Two depth cameras at the nose of a rover need a shared housing that holds their aim and covers them against knocks and falling drips, while their fronts stay open to the view. It stands on a shelf that slopes 25° down to the front; from a point on the shelf's centre line, with x rearward along the slope and z square to it, M3 screws come up through the shelf at x -6, y ±40 mm, and the cameras' centres are at x -12, y ±50, z 24 mm, each turned 20° outward. Each camera is 32 mm deep, 88 mm wide and 32 mm high, weighs 150 g, and has two M3 threads in its top, 20 mm either side of its centre, and a 10 mm connector in the middle of its back. One a year.

Two boxes in a vee with fixed angles would need several bent and joined sheet pieces. Printed in nylon, they are one piece, and the angles come with it. For one a year no tool would pay.

Each camera slides in from the front into a sleeve with 0.3 mm of play at its ends and 2.5 mm side walls. It hangs from the roof, 3 mm thick, by two screws from above, so its top face sets its aim and 0.6 mm stays free below.

The floor is 7.4 mm thick, because it takes 6 mm threaded inserts for the shelf's screws. An 18 mm port in each back wall passes the connector.

Each sleeve also has a brow 54 mm long and 5 mm high on its roof, with a 7 mm well for the screw beneath it, and a 16 x 12 mm window in its outer end.

The model, in build123d:

```python
"""Camera hood. Two sleeves in a vee, open to the front; each has a raised brow, and a window in its end. z = 0 is at the cameras' centres, 24 mm above the shelf."""

from typing import NamedTuple
from build123d import *

class Holes(NamedTuple):
    """A pattern of holes, sunk from a plane. kind: drill, ream or tap, each through or blind."""

    plane: Plane
    spots: list
    d: float
    depth: float
    kind: str = "drill"


def both_sides(*spots):
    return [(x, side * y) for x, y in spots for side in SIDES]


def facing(way, at):
    """The plane that looks along an axis; its coordinates are x and y, x and z, or y and z, the second reversed for -z, +y and -x."""
    normal = Vector(*[(way[1] == axis) * (1 if way[0] == "+" else -1) for axis in "xyz"])
    return Plane(origin=[at * (way[1] == axis) for axis in "xyz"], x_dir=(0, 1, 0) if way[1] == "x" else (1, 0, 0), z_dir=normal)


def holes_in(way, at, spots, d, depth, kind="drill"):
    """Holes in the face that looks that way; spots are the piece's own two other coordinates."""
    flip = -1 if way in ("-z", "+y", "-x") else 1
    return Holes(facing(way, at), [(u, flip * v) for u, v in spots], d, depth, kind)


SIDES = (-1, 1)
PITCH = {2.5: 0.45, 3: 0.5, 4: 0.7, 5: 0.8, 6: 1, 10: 1, 12: 1, 16: 1, 30: 1}
CLEAR = {2.5: 2.7, 3: 3.4, 4: 4.5, 5: 5.5, 6: 6.6, 12: 12.4}
INSERT_D = 4
INSERT_L = 6
LID_WELL = (7, 12.5)
CAMERA_YAW = 20
CAMERA, CAMERA_AT = (32, 88, 32), (-12, 50)
HOOD_Z, HOOD_WALL, HOOD_SCREWS, CAMERA_SCREWS = (-24, 19), 2.5, both_sides((-6, 40)), both_sides((0, 20))
HOOD_BROW, HOOD_WINDOW = (56, 5, 4), (16, 12, 4)  # length, height and corner radius; the brow's length counts from the sleeve's outer end, where its first 2 mm are left off
HOOD_PORT = 18


def post(d, z0, z1, mode=Mode.ADD):
    with Locations((0, 0, (z0 + z1) / 2)):
        Cylinder(d / 2, abs(z1 - z0), mode=mode)


def block(x0, x1, y0, y1, z0, z1, mode=Mode.ADD):
    with Locations(((x0 + x1) / 2, (y0 + y1) / 2, (z0 + z1) / 2)):
        Box(abs(x1 - x0), abs(y1 - y0), abs(z1 - z0), mode=mode)


def panel(x0, x1, y0, y1, radius=0, mode=Mode.ADD):
    with Locations(((x0 + x1) / 2, (y0 + y1) / 2)):
        RectangleRounded(abs(x1 - x0), abs(y1 - y0), radius, mode=mode) if radius else Rectangle(abs(x1 - x0), abs(y1 - y0), mode=mode)


def outline(points, radius=0):
    """A polygon with rounded corners; radius is one for all, or one for each."""
    turn = sum(a[0] * b[1] - a[1] * b[0] for a, b in zip(points, [*points[1:], points[0]]))
    with BuildSketch() as sketch:
        Polygon(*points[:: 1 if turn > 0 else -1], align=None)
        for point, r in zip(points, radius if isinstance(radius, list) else [radius] * len(points)):
            if r:
                fillet(sketch.vertices().sort_by_distance((*point, 0))[0], r)
    return sketch.sketch


def mirrored(half):
    return [*half, *[(x, -y) for x, y in half[::-1]]]


def on(plane, spots):
    return [plane.location * Pos(*spot) for spot in spots]


def sink(patterns):
    for holes in patterns:
        with Locations(*on(holes.plane, holes.spots)):
            post(holes.d, -holes.depth, 0, Mode.SUBTRACT)
            if holes.kind == "blind tap":
                post(holes.d - PITCH[holes.d], -holes.depth - 3 * PITCH[holes.d], 0, Mode.SUBTRACT)
            if holes.kind == "blind ream":
                post(holes.d - 0.2, -holes.depth - 1, 0, Mode.SUBTRACT)


CAMERA_SEATS = [Location((CAMERA_AT[0], side * CAMERA_AT[1], 0), (0, 0, -side * CAMERA_YAW)) for side in SIDES]

deep, wide, high = (size / 2 + 0.3 for size in CAMERA)
half = [tuple((CAMERA_SEATS[1] * Pos(x, y)).position)[:2] for x, y in ((-deep, -wide - HOOD_WALL), (-deep, wide + HOOD_WALL), (deep + HOOD_WALL, wide + HOOD_WALL), (deep + HOOD_WALL, 8 - wide))]
with BuildPart() as hood:
    extrude(Plane.XY.offset(HOOD_Z[0]) * outline(mirrored(half), 2), HOOD_Z[1] - HOOD_Z[0])
    chamfer(hood.faces().sort_by(Axis.Z)[-1].edges(), 1)
    for side, seat in zip(SIDES, CAMERA_SEATS):
        with BuildSketch(Plane(seat * Plane.YZ.offset(-deep).location)):
            panel(side * (wide + HOOD_WALL - HOOD_BROW[0]), side * (wide + HOOD_WALL - 2), 0, HOOD_Z[1] + HOOD_BROW[1], HOOD_BROW[2])
        extrude(amount=2 * deep)
        with BuildSketch(Plane(seat * Plane.XZ.offset(-side * wide).location)):
            RectangleRounded(*HOOD_WINDOW)
        extrude(amount=2 * HOOD_WALL, both=True, mode=Mode.SUBTRACT)
    with Locations(*CAMERA_SEATS):
        block(-deep - 1, deep, -wide, wide, -high - 0.3, CAMERA[2] / 2, Mode.SUBTRACT)
        with Locations(Plane.YZ):
            post(HOOD_PORT, 0, deep + 2 * HOOD_WALL, Mode.SUBTRACT)
        with Locations(*CAMERA_SCREWS):
            post(CLEAR[3], 0, HOOD_Z[1], Mode.SUBTRACT)
            post(LID_WELL[0], HOOD_Z[1], HOOD_Z[1] + HOOD_BROW[1], Mode.SUBTRACT)
    sink([holes_in("-z", HOOD_Z[0], HOOD_SCREWS, INSERT_D, INSERT_L + 2)])

result = hood.part
```
